A 24.4 kg spraying drone stands on two skids, one each side, which also form its four legs. Design one side.

Coordinates: ground z = 0, craft's centre x = y = 0, x sideways.
- Leg tops: x = 154, y = ±58, z = 437, ending upright. A solid shank of 12.8 mm diameter is bonded 40 mm into each.
- The legs pass the tank in upright grooves 32 mm wide, down to z = 368.
- Cross ties meet the legs at x = 169, y = ±134, z = 233; a side rail meets them at x = 186, y = ±224, z = 117.
- Ground contacts: at least 380 mm apart front to back.
- Folded rotor arms rest against the front and rear ends, about 30 mm up.
- Load: the craft's whole weight on one end, without lasting bend.
- Mud, stubble, fertiliser salts.
- Quantity: 200 a year.

One tube forms both legs and the runner, so no joint lies at the ends that strike the ground. It is 6061, 16 mm outside with a 1.5 mm wall; the 13 mm bore leaves 0.1 mm a side for adhesive round the shank.

The worst moment is at the leg's top, 157 mm sideways from the ground contact: 239 N x 0.157 m = 38 N m. That gives 165 MPa against a yield of about 240. A 1 mm wall would reach 226 MPa, with hardly any reserve. At the cross tie, where welding softens the metal to about 115 MPa, the stress is 85.

Knees and toes are bent to 50 mm radius, about three diameters. The tube is bent in the T4 temper and aged afterwards.

Between the toes the runner arches on a 1,300 mm radius, about 15 mm clear at the middle. The skid therefore stands on its two ends, 414 mm apart, and doesn't rock on a small stone between them.

CAD program (CadQuery, mm):

```python
"""Skid."""

import math
import cadquery as cq

POST_OUT = 154
POST_SIDE = 58
RIM_Z = 440
LEG_D, LEG_WALL, KNEE_Z, BEND_R = 16, 1.5, 331, 50
LEG_LEAN, LEG_SPLAY, ARCH_ANGLE, ARCH_R = 8.5, 37.5, 7, 1300
PLUG_FLANGE_T = 3


def sin(a):
    return math.sin(math.radians(a))


def cos(a):
    return math.cos(math.radians(a))


def tan(a):
    return math.tan(math.radians(a))


LEG_TOP = RIM_Z - PLUG_FLANGE_T
LEG_DOWN = cq.Vector(sin(LEG_LEAN), 0, -cos(LEG_LEAN))
LEG_WAY = LEG_DOWN * cos(LEG_SPLAY) + cq.Vector(0, sin(LEG_SPLAY), 0)


def leg_point(z):
    """Where the front right leg's centre line is at the height z."""
    return cq.Vector(POST_OUT, POST_SIDE, KNEE_Z) + LEG_WAY * ((z - KNEE_Z) / LEG_WAY.z)


def skid_corners():
    """The corners of the skid's centre line, from one leg's top to the other's, and the radius at each."""
    toe_turn = 90 + LEG_SPLAY + ARCH_ANGLE
    toe_centre_z = LEG_D / 2 + BEND_R * cos(LEG_LEAN)
    toe_start = leg_point(toe_centre_z + BEND_R * sin(LEG_SPLAY) * cos(LEG_LEAN))
    toe = toe_start + LEG_WAY * (BEND_R * tan(toe_turn / 2))
    crown = cq.Vector(toe.x, 0, toe.z) - LEG_DOWN * (toe.y * tan(ARCH_ANGLE))
    half = [cq.Vector(POST_OUT, POST_SIDE, LEG_TOP), leg_point(KNEE_Z), toe]
    return [*half, crown, *[cq.Vector(p.x, -p.y, p.z) for p in half[::-1]]], [BEND_R, BEND_R, ARCH_R, BEND_R, BEND_R]


corners, radii = skid_corners()

path = []
start = corners[0]
for a, b, c, radius in zip(corners, corners[1:], corners[2:], radii):
    into, out = (b - a).normalized(), (c - b).normalized()
    reach = radius * math.tan(into.getAngle(out) / 2)
    bend_start, bend_end = b - into * reach, b + out * reach
    path.append(cq.Edge.makeLine(start, bend_start))
    path.append(cq.Edge.makeTangentArc(bend_start, into, bend_end))
    start = bend_end
path.append(cq.Edge.makeLine(start, corners[-1]))

skid = (
    cq.Workplane(cq.Plane(origin=corners[0], xDir=(1, 0, 0), normal=(0, 0, -1)))
    .circle(LEG_D / 2)
    .circle(LEG_D / 2 - LEG_WALL)
    .sweep(cq.Wire.assembleEdges(path))
)

result = skid
```
